Sixteen places in a toy mechanical hand need a small plate that a rubber band holds on over tabs, which makes 960,000 a year. At twelve of them it goes over two tabs, each 3 mm thick and 5 mm wide, whose centres are 12 mm apart at the finger roots and 13 mm elsewhere, in a seat at least 10.2 mm long; a tendon strip, 8 mm wide at eight of them, lies across it and presses with up to 33 N. At the other four it clamps felt over a single tab, 16 mm long and 3 mm thick, and the band then bears on its outer face.

Three tab patterns could mean three plates, which a child would mix up. One slot can take them all.

The plate is 3 mm MDF, laser cut, 21.5 x 10 mm with 2.8 mm corners. Its slot is 16.2 x 3.2 mm, which fits the single tab and leaves board on both sides to back the band. The slot's ends widen to 5.2 mm, from 4.4 to 8.1 mm off centre. That covers tabs at 12 mm centres, which lie from 4.5 to 7.5 mm, and at 13 mm centres, from 5 to 8 mm.

The tendon loads it as a short beam. With 33 N over the 8 mm strip, the moment in the middle is 16.5 x (6.5 - 2) = 74 N mm. If one of the two 3.4 mm rails took it all, it would see 74 / 5.1 = 15 MPa.

CAD program (OpenSCAD, mm):

```openscad
// Lock plate. The slot's waist fits the single tab's thickness and backs the band; its wider ends take a pair of guide tabs.

$fn = 96;

board = 3;
fit = 0.2;
slot = board + fit;
short_tab = 16;
guide_tab = 5;
lock_length = 21.5;
lock_width = 10;
lock_round = 2.8;
root_gap = 9;

end = (short_tab - root_gap) / 2 + fit;

module rounded_rectangle(length, width, r) {
    offset(r = r)
        square([length - 2 * r, width - 2 * r], center = true);
}

module lock() {
    linear_extrude(height = board, center = true)
        difference() {
            rounded_rectangle(lock_length, lock_width, lock_round);
            square([short_tab + fit, slot], center = true);
            for (side = [-1, 1])
                translate([side * (short_tab + fit - end) / 2, 0])
                    square([end, guide_tab + fit], center = true);
        }
}

lock();
```
